- Keeps spatter and fingers out of the belt drives on a robot's forearm.
- Datum: the beam's flat joint face; x forward, z up, height outward.
- Beam edge, as corners (x, z, radius): 578, −24, 22; 700, −36, 200; 850, −52, 400; 1,092, −52, 40; 1,092, 43, 30; 750, 114, 300; 583, 114, 26. Its rim is 10 mm wide, but the motors' pocket narrows it to 5.6 mm at the rear, near z = 19.
- M4 threads, 10 mm deep, at (585, 8), (589, 96), (700, 109), (700, −30.5), (850, 88), (850, −46), (990, 59.3), (990, −47), (1,087, −5).
- Pulleys turn up to 15 mm above the face.
- The outside must stay within 25 mm of it.
- Knocks from fixtures; removed for belt changes. 400 a year.

The edge curves all round and the cover must take knocks. A pressed shell would need its own tool for 400 pieces a year. A sand casting in A356 needs only a pattern and gives a stiff rim.

The cover is 22 mm high with a 4 mm outer wall. Its cavity is 18 mm deep, so the pulleys keep 3 mm of air. The sides have 3° of draft, and the outer edge is rounded by 6 mm. At the joint the rim is 10 mm wide, like the beam's, but beside the motors' pocket as little as 5.6 mm of it bears.

Only the joint face, nine holes and their screw seats are machined. The seats lie 3 mm below the outside, so the 2.2 mm button heads stay 0.8 mm under the top. At the rounded edge they overhang by up to 0.7 mm, but stay inside the beam's outline. M4 × 25 screws reach 6 mm into the beam.

CAD program (FreeCAD, mm):

```python
"""Beam cover. The joint face is z = 0, and z is the height outward; y points down, so it is minus the brief's z."""

import math
import FreeCAD as App
import Part
from FreeCAD import Vector

FOREARM_LENGTH = 1040  # from the elbow's axis, where x is 0, to the wrist's


def flipped(points):
    """The same spots or corners as seen from the other side."""
    return [(p[0], -p[1], *p[2:]) for p in reversed(points)]


def inset(corners, by):
    """An anticlockwise outline with every side moved inward."""
    moved = []
    for k, (u, v, r) in enumerate(corners):
        before, after = corners[k - 1], corners[(k + 1) % len(corners)]
        a = Vector(u - before[0], v - before[1], 0).normalize()
        b = Vector(after[0] - u, after[1] - v, 0).normalize()
        shift = Vector(-a.y - b.y, a.x + b.x, 0) * (by / (1 + a.dot(b)))
        moved.append((u + shift.x, v + shift.y, r - math.copysign(1, a.cross(b).z) * by))
    return moved


def outline(corners, z):
    """A closed wire at height z from corners (x, y, radius)."""
    points, ends, edges = [Vector(x, y, z) for x, y, r in corners], [], []
    for k, (p, corner) in enumerate(zip(points, corners)):
        r = corner[2]
        a = (points[k - 1] - p).normalize()
        b = (points[(k + 1) % len(points)] - p).normalize()
        half = math.acos(max(-1, min(1, a.dot(b)))) / 2
        middle = (a + b).normalize()
        ends.append([p + a * (r / math.tan(half)), p + middle * (r / math.sin(half) - r), p + b * (r / math.tan(half))])
    for here, following in zip(ends, ends[1:] + ends[:1]):
        edges.append(Part.Arc(*here).toShape())
        edges.append(Part.LineSegment(here[2], following[0]).toShape())
    return Part.Wire(edges)


def prism(z, corners, height, draft, edge):
    """An outline drawn up from height z, with draft and a rounded far edge."""
    top = z + height
    far = inset(corners, height * math.tan(math.radians(draft)))
    block = Part.makeLoft([outline(corners, z), outline(far, top)], True, True)
    return block.makeFillet(edge, [e for e in block.Edges if e.CenterOfMass.z > top - 0.001])


CLEAR = {3: 3.4, 4: 4.5, 5: 5.5, 6: 6.6, 8: 9, 10: 11, 12: 13.5, 16: 18}  # ISO 273, medium

BEAM_FACE = 128
BEAM_OUT = 150
TIP_R = 52
BEAM = [(578, -24, 22), (700, -36, 200), (850, -TIP_R, 400), (FOREARM_LENGTH + TIP_R, -TIP_R, 40), (FOREARM_LENGTH + TIP_R, TIP_R - 9, 30), (750, 114, 300), (583, 114, 26)]  # (x, z, radius)
BEAM_RIM = 10
BEAM_COVER_SCREWS = [(585, 8), (589, 96), (700, 109), (700, -30.5), (850, 88), (850, -46), (990, 59.3), (990, -47), (1087, -5)]
COVER_HIGH, COVER_WALL = BEAM_OUT - BEAM_FACE, 4
COVER_SEAT, COVER_STOCK, COVER_DRAFT = COVER_HIGH - 3, 5, 3


def beam_cover_skin():
    return prism(0, flipped(BEAM), COVER_HIGH, COVER_DRAFT, 6)


def beam_cover_room():
    return prism(-COVER_STOCK - 1, flipped(inset(BEAM, BEAM_RIM - 0.3)), COVER_STOCK + 1 + COVER_HIGH - COVER_WALL, COVER_DRAFT, 2)


cover = beam_cover_skin().cut(beam_cover_room())

for x, y in flipped(BEAM_COVER_SCREWS):
    # screw faces
    cover = cover.cut(Part.makeCylinder(9 / 2, 4, Vector(x, y, COVER_SEAT)))
    # screw holes
    cover = cover.cut(Part.makeCylinder(CLEAR[4] / 2, COVER_HIGH + 2, Vector(x, y, -1)))

result = cover
Part.show(result)
```
